Between five power semiconductors and their shared heat sink, something must carry heat but no current: the backs of most devices are live, at up to 390 V, and not all at the same voltage.

Datum: x along the sink, from the unit's face; z from the top of the circuit board.

- The sink's flat face covers x = 113 to 248, from z = 3 up to a fin at z = 26.4.
- One device is 30 mm wide, centred at x = 137.5, z = 4.7 to 24.7, with its M3 screw at z = 15.7.
- Four are 16 mm wide, centred at x = 161, 184, 207 and 230, z = 4.7 to 25.7, with their M3 screws at z = 19.5.
- Leads run down from the bodies to the board.
- Heat: 46 W in total, 21 W of it from the wide device.
- 4,000 units a year, assembled by hand.

Five separate pads would each have to be placed and could each be forgotten. One strip behind all the devices is placed once, and the screws locate it.

Filled silicone sheet conducts heat, insulates, and yields enough to fill the small gaps behind the devices. At 0.3 mm it keeps the path for the heat short. A steel-rule die cuts it, with five 3.2 mm holes for the M3 screws.

The strip is 121 × 25 mm. Lengthwise it runs 2.5 mm past the first device and 3 mm past the last, so a current would have to creep round that edge. At the top, under the fin, it rises only 0.3 mm above the taller bodies, which makes this the edge to watch in assembly. At the bottom it hangs 2 mm below the sink's face and ends 1 mm above the board, so it also screens the sink's lower edge from the leads.

CAD program (OpenSCAD, mm):

```openscad
// Insulating pad, drawn flat: x runs along the sink, y is the height above the circuit board, z the thickness.

$fn = 96;

pad = 0.3;
pad_x = [120, 241];
pad_z = [1, 26];
bridge_x = 137.5;
diode_x = 184;
mosfet_x = [161, 207, 230];
// width, height and hole of each body; it stands on the shoulders of its leads
gbj = [30, 20, 11];
to_247 = [16, 21, 14.8];
shoulder = 4.7;
device_holes = [
    [bridge_x, shoulder + gbj[2]],
    for (x = concat([diode_x], mosfet_x)) [x, shoulder + to_247[2]]
];

eps = 0.01;

difference() {
    translate([pad_x[0], pad_z[0], 0])
        cube([pad_x[1] - pad_x[0], pad_z[1] - pad_z[0], pad]);

    for (p = device_holes)
        translate([p[0], p[1], -eps])
            cylinder(d = 3.2, h = pad + 2 * eps);
}
```
